- Job: the free hand of a monster-shaped vending kiosk. It hangs on the right, seen from the front, and is only there to be seen, and to be grabbed by children.
- Mates with: the outside of the body wall, a doubly curved ABS skin 5 mm thick, supplied as a CAD surface. The hand's middle sits 438 mm above the floor, and 125 mm in front of the upright seam where the body's front and rear halves meet. The wall's inside can be reached during assembly.
- Look: a plump, smooth paw that fills most of a space 420 mm high, 250 mm wide and 105 mm deep. No visible fixings, and no open gap at the wall.
- Load: a 200 N pull.
- Indoors, wiped daily.
- 60 a year, without steel injection moulds.

A solid paw of this size would be heavy on a 5 mm skin, so it is a closed hollow body. Rotomoulding in PA6 makes that in one piece from a simple mould, with an even 4 mm wall; paint gives the colour.

The form is an ellipsoid with half axes of 92, 113 and 188 mm, cut off by a face that follows the body wall with 0.15 mm to spare. That face is also 4 mm thick, so it closes the hand and holds the fixings. Rotomoulding won't keep to that 0.15 mm: over the hand's 376 mm, a bow of half a percent leaves a gap of almost 2 mm. Left bare, that joint would miss the call for no open gap, so a bead of flexible, paintable sealant goes all round the rim once the hand is screwed on. It is smoothed off and painted in the hand's colour, and must be cut before the hand can come off again.

Three M4 heat-set inserts sit in 5 mm holes, one 88 mm above the middle and two 44 mm below it, 95 mm apart. Screws come from inside the body, so none show. A central 200 N pull puts about 67 N on each insert; a pull at the fingertips levers harder and should be tried on a sample.

The model, in build123d:

```python
"""Side hand, about its own middle at the wall: x points out of the wall, z up along it. The wall itself is worked out with z from the floor."""

import functools
import math
from build123d import *

UP = (Align.CENTER, Align.CENTER, Align.MIN)
CUT = Mode.SUBTRACT
BOND = 0.15  # gap between the hand and the body wall; a bead of sealant closes it round the rim
WALL, HAND_WALL, INSERT_HOLE = 5, 4, 5  # the hole of an M4 heat-set insert
STAFF_HAND_SCREWS = 6
SEAM_Y = 260  # widest plane, where the front and rear halves meet
SEAM_RISE, SEAM_RUN = 0.009, 100  # the halves run out into a faint ridge at the seam, for draft
SKIRT_Z, CROWN_Z, TOP_Z = 85, 1365, 1612
EGG = [(85, 446, 668, 470), (400, 552, 728, 570), (750, 600, 800, 630), (1100, 580, 790, 635), (1400, 446, 548, 520)]
EGG_FULL = (3.05, 2.1)  # how full the section is at the floor and at the top: 2 is an ellipse
FOOT_AT, FOOT_SIZE, FOOT_BLEND, FOOT_DRAFT = (301, -268, 165), (136, 152, 160), 26, 0.05
HAND_AT = (-716, 0, 695)
PAW_AT, PAW_SIZE = (135, 438), (92, 113, 188)  # this hand: y and z of its middle, half axes


def through(rows, x):
    """The smooth curve through the rows (x, value), at x."""
    return sum(v * math.prod((x - q) / (p - q) for q, _ in rows if q != p) for p, v in rows)


@functools.cache
def egg_row(z):
    """Half width squared, width over depth to the front and to the back, and fullness."""
    square = through([(r[0], r[1] ** 2) for r in EGG] + [(TOP_Z, 0)], z)
    front, back = (through([(r[0], r[1] / r[k]) for r in EGG], min(z, TOP_Z)) for k in (2, 3))
    return square, front, back, EGG_FULL[0] + (EGG_FULL[1] - EGG_FULL[0]) * z / TOP_Z


def egg(x, y, z, narrow=1):
    """Negative inside the body with its two feet blended in, positive outside."""
    square, front, back, n = egg_row(z)
    radius = (abs(x / narrow) ** n + abs((y - SEAM_Y) * (front if y < SEAM_Y else back)) ** n) ** (1 / n)
    radius *= 1 - SEAM_RISE * math.exp(-abs(y - SEAM_Y) / SEAM_RUN)
    body = (radius ** 2 - square) / (2 * EGG[1][1])
    behind = 2.8 if y > FOOT_AT[1] else 1  # the heel runs out along the body's side
    foot = (math.hypot(*((p - c) / s / k for p, c, s, k in zip((abs(x) - FOOT_DRAFT * (y - FOOT_AT[1]), y, z), FOOT_AT, FOOT_SIZE, (1, behind, 1)))) - 1) * FOOT_SIZE[0]
    return -FOOT_BLEND / 3 * math.log(math.exp(-3 * body / FOOT_BLEND) + math.exp(-3 * foot / FOOT_BLEND))


def egg_normal(x, y, z, narrow=1):
    g = [egg(x + i, y + j, z + k, narrow) - egg(x - i, y - j, z - k, narrow) for i, j, k in ((0.5, 0, 0), (0, 0.5, 0), (0, 0, 0.5))]
    size = math.hypot(*g) or 1
    return [v / size for v in g]


def egg_along(start, way, depth=0, narrow=1, far=900):
    """Where a ray from inside comes to lie depth under the skin."""
    def outside(r):
        p = [s + r * w for s, w in zip(start, way)]
        return egg(*([c + depth * n for c, n in zip(p, egg_normal(*p, narrow))] if depth else p), narrow) > 0
    lo, hi = 0, far
    for _ in range(19):
        lo, hi = (lo, (lo + hi) / 2) if outside((lo + hi) / 2) else ((lo + hi) / 2, hi)
    return Vector(start) + Vector(way) * lo


def egg_curve(z, side, depth=0, narrow=1, steps=14):
    """The front (-1) or back (1) of the level section at z, from right to left."""
    half = [egg_along((0, SEAM_Y, z), (math.cos(a), side * math.sin(a), 0), depth, narrow) for a in (k * math.pi / 2 / steps for k in range(steps + 1))]
    points = half + [Vector(-p.X, p.Y, p.Z) for p in half[-2::-1]]
    pace, draft = (half[1] - half[0]).length, half[0].X * SEAM_RISE / SEAM_RUN
    return Edge.make_spline(points, [Vector(-draft, side, 0) * pace, Vector(-draft, -side, 0) * pace], parameters=list(range(len(points))), scale=False)


def levels(z0, z1, count):
    return tuple(z0 + (z1 - z0) * k / count for k in range(count + 1))


FRONT_LEVELS, REAR_LEVELS, WINDOW_LEVELS = levels(SKIRT_Z - 32, CROWN_Z + 32, 38), levels(SKIRT_Z - 32, CROWN_Z + 32, 14), levels(460, 1320, 12)


def egg_half(side, depth=0, narrow=1):
    """The solid front (-1) or rear (1) half of the body, depth under its skin. It runs on past the seam."""
    return egg_loft(side, depth, narrow)


@functools.cache
def egg_loft(side, depth, narrow):
    heights, steps = (WINDOW_LEVELS, 12) if narrow != 1 else (FRONT_LEVELS, 24) if side < 0 else (REAR_LEVELS, 12)
    sections = []
    for z in heights:
        curve = egg_curve(z, side, depth, narrow, steps)
        a, b = curve @ 0, curve @ 1
        c, d = (p + Vector(p.X * SEAM_RISE / SEAM_RUN, -side, 0) * (20 + depth) for p in (b, a))
        sections.append(Wire([curve, Edge.make_line(b, c), Edge.make_line(c, d), Edge.make_line(d, a)]))
    return Solid.make_loft(sections)


def rod(at, way, d, length, mode=Mode.ADD):
    """A cylinder from a point, along a way."""
    with Locations(Plane(at, z_dir=way)):
        return Cylinder(d / 2, length, align=UP, mode=mode)


def bore(at, way, d, length):
    return rod(at, way, d, length, CUT)


def seat(solid, start, way):
    """The plane that touches the solid where a ray from inside leaves it; its z points out."""
    point, normal = max(solid.find_intersection_points(Axis(start, way)), key=lambda hit: (hit[0] - Vector(start)).dot(Vector(way)))
    return Plane(point, z_dir=normal)


def ring(count, diameter, start=0):
    return [(diameter / 2 * math.cos(a), diameter / 2 * math.sin(a)) for a in (math.radians(start + 360 * k / count) for k in range(count))]


@functools.cache
def hand_seats():
    """On the inner face of the body wall: six screws for the monster's other hand, then the three for this one."""
    spots = [*((-1, HAND_AT[1] + y, HAND_AT[2] + z) for y, z in ring(STAFF_HAND_SCREWS, 150)), *((1, PAW_AT[0] + y, PAW_AT[1] + 1.6 * z) for y, z in ring(3, 110, 90))]
    return [seat(egg_half(-1, WALL), (0, y, z), (side, 0, 0)) for side, y, z in spots]


PAW_ROOT = egg_along((0, *PAW_AT), (1, 0, 0), -1)
PAW_OUT = Vector(egg_normal(*PAW_ROOT))
PAW = Plane(PAW_ROOT, x_dir=PAW_OUT, z_dir=Vector(0, 0, 1) - PAW_OUT * PAW_OUT.Z).location


def paw_body(depth=0):
    """The hanging hand, about its own middle."""
    with BuildPart() as body:
        Sphere(100, rotation=(0, 90, 0))
        scale(by=tuple((half - depth) / 100 for half in PAW_SIZE))
        add(PAW.inverse() * Pos(BOND, 0, 0) * egg_half(-1, -depth), mode=CUT)
    return body.part


def paw_seats():
    return [Plane(PAW.inverse() * s.location) for s in hand_seats()[STAFF_HAND_SCREWS:]]


outside, inside, seats = paw_body(), paw_body(HAND_WALL), paw_seats()
with BuildPart() as hand:
    add(outside)
    add(inside, mode=CUT)
    for s in seats:
        bore(s.origin, s.z_dir, INSERT_HOLE, 16)

result = hand.part
```
